Sensors of up to 2 kg hang under a small helicopter, and this part carries them through 3 g landings. It fits between two upright faces 206 mm apart, each with two M3 bolts on one level, 40 mm apart. The sensors fasten with M4 screws in two rows, 40 mm apart, at a pitch of 20 mm, and must be movable fore and aft to trim the machine. An engine starter, 84 mm across, hangs down between the faces to 15.6 mm below the bolts, centred 144 mm from the rear face; the ground is 140 mm below the bolts, and at least 90 mm of that must stay free for the load.

The load hangs in the middle of a 206 mm span: 2 kg at 3 g is 59 N, or 3.0 N m. A flat sheet 64 mm wide and 1.21 thick would reach about 195 MPa, which is its yield. Lips 11 mm high along both sides bring that down to about 37 MPa. One laser-cut blank of 5052, which folds without cracking, gives floor, lips and end walls with no tooling.

The end walls rise 34.65 mm and take the M3 bolts, so the floor hangs 29.65 mm below them. The lips then pass 3 mm under the starter, M4 screw heads have room inside, and 110 mm remains above the ground. Two rows of eight 4.5 mm holes, 20 mm apart along the rack and 40 across, let the load move in 20 mm steps.

The model, in FreeCAD:

```python
"""Payload rack. Its ends hang on the M3 bolts of the two upright faces.

X points forward: the rear face is at x = -90, the front one at x = 116.
z = 0 is the underside of the floor, 29.65 below the bolts.
"""

import math

import FreeCAD as App
import Part
from FreeCAD import Vector

CLEAR = {2: 2.4, 2.5: 2.9, 3: 3.4, 4: 4.5, 5: 5.5}
HALF = 32  # half the rack's width
BAR_W = 20
BAR_BOLT = 20
GEAR_D = 12.7
BOWS = (126, -100)
BOW_TOP = 146
SHEET, BEND_R = 1.21, 1.5
RACK_HALF = HALF
RACK_Z = 110
RACK_LIP = 11
RACK_HOLES = (20, 8)
X, Y, Z = Vector(1, 0, 0), Vector(0, 1, 0), Vector(0, 0, 1)


def peg(start, way, d, length):
    return Part.makeCylinder(d / 2, length, Vector(*start), way)


def block(x0, x1, y0, y1, z0, z1):
    return Part.makeBox(x1 - x0, y1 - y0, z1 - z0, Vector(x0, y0, z0))


def flange(foot, out, high, span, thick, radius):
    """A wall that is bent up from a sheet on z = 0; the bend begins at foot."""
    bend = radius + thick
    along = out.cross(Z)
    start = Vector(*foot, 0) - along * (span / 2)

    def at(u, v):
        return start + out * u + Z * v

    def on_bend(r):
        return at(r * math.sqrt(0.5), bend - r * math.sqrt(0.5))

    section = Part.Wire([
        Part.Arc(at(0, 0), on_bend(bend), at(bend, bend)).toShape(),
        Part.LineSegment(at(bend, bend), at(bend, high)).toShape(),
        Part.LineSegment(at(bend, high), at(radius, high)).toShape(),
        Part.LineSegment(at(radius, high), at(radius, bend)).toShape(),
        Part.Arc(at(radius, bend), on_bend(radius), at(0, thick)).toShape(),
        Part.LineSegment(at(0, thick), at(0, 0)).toShape(),
    ])
    return Part.Face(section).extrude(along * span)


def pan(x0, x1, y0, y1, heights):
    """A folded tray on z = 0 with these outside sizes; the walls' heights go +x, +y, -x, -y."""
    bend = BEND_R + SHEET
    floor = block(x0 + bend, x1 - bend, y0 + bend, y1 - bend, 0, SHEET)
    feet = [(x1 - bend, (y0 + y1) / 2), ((x0 + x1) / 2, y1 - bend), (x0 + bend, (y0 + y1) / 2), ((x0 + x1) / 2, y0 + bend)]
    walls = [
        flange(foot, out, high, span - 2 * bend, SHEET, BEND_R)
        for foot, out, high, span in zip(feet, (X, Y, X * -1, Y * -1), heights, (y1 - y0, x1 - x0) * 2)
    ]
    return floor.multiFuse(walls).removeSplitter()


BOW_Z = BOW_TOP - GEAR_D / 2
RACK_X = (BOWS[1] + BAR_W / 2, BOWS[0] - BAR_W / 2)

(back, front), (pitch, count), high = RACK_X, RACK_HOLES, BOW_Z + 5 - RACK_Z
rack = pan(back, front, -RACK_HALF, RACK_HALF, [high, RACK_LIP] * 2)
holes = []
for side in (1, -1):
    holes.append(peg((back, side * BAR_BOLT, BOW_Z - RACK_Z), X, CLEAR[3], front - back))
    for i in range(count):
        x = (back + front) / 2 + (i - (count - 1) / 2) * pitch
        holes.append(peg((x, side * pitch, 0), Z, CLEAR[4], SHEET))

result = rack.cut(holes)
Part.show(result)
```
